Two plastic belt covers on a mower deck slide in from left and right and meet in the middle. There a fixed catch must hold both inner edges down, so that only one screw per cover has to be undone. Heights in mm are from the top of the post that the catch stands on.
- Post: 14 diameter, with a thread M6 in its top.
- Covers: 3.5 thick, undersides level with the post's top.
- Each cover has an open slot, 12 wide, that goes round the post's axis and ends 6 from it.
- The edges must find their way under the catch by themselves, without being seen.
- Wet grass, vibration, light load only.
- 1,000 a year.

A mushroom shape fits the slots from both sides at once, and as a round part it is turned from S235 bar in one set-up and zinc plated.

The neck is 10 mm in diameter, which leaves 1 mm to the slots all round. It is 4 mm high, half a millimetre more than the covers are thick, so they slide under the head without being clamped. The head is 28 mm across and 3 mm thick, and reaches 8 mm over the covers' edges beyond the slot. Its lower rim is bevelled by 1.5 mm, which guides a cover edge under it that comes in slightly high.

A 6.6 mm hole runs through the middle for the M6 screw into the post. The neck bears on the post, so tightening that screw never squeezes the plastic.

The model, in CadQuery:

```python
"""Cover button. Stands 0.5 over the belt covers; its head has a lead-in for their edges."""

import cadquery as cq

CLEAR = {3: 3.4, 4: 4.5, 5: 5.5, 6: 6.6, 8: 9, 10: 11, 12: 13.5, 16: 17.5}  # clearance holes, ISO 273

WALL = 3.5

neck = WALL + 0.5
result = (
    cq.Workplane("XZ")
    .polyline([(CLEAR[6] / 2, 0), (5, 0), (5, neck), (12.5, neck), (14, neck + 1.5), (14, neck + 3), (CLEAR[6] / 2, neck + 3)])
    .close()
    .revolve(360, (0, 0), (0, 1))
)
```
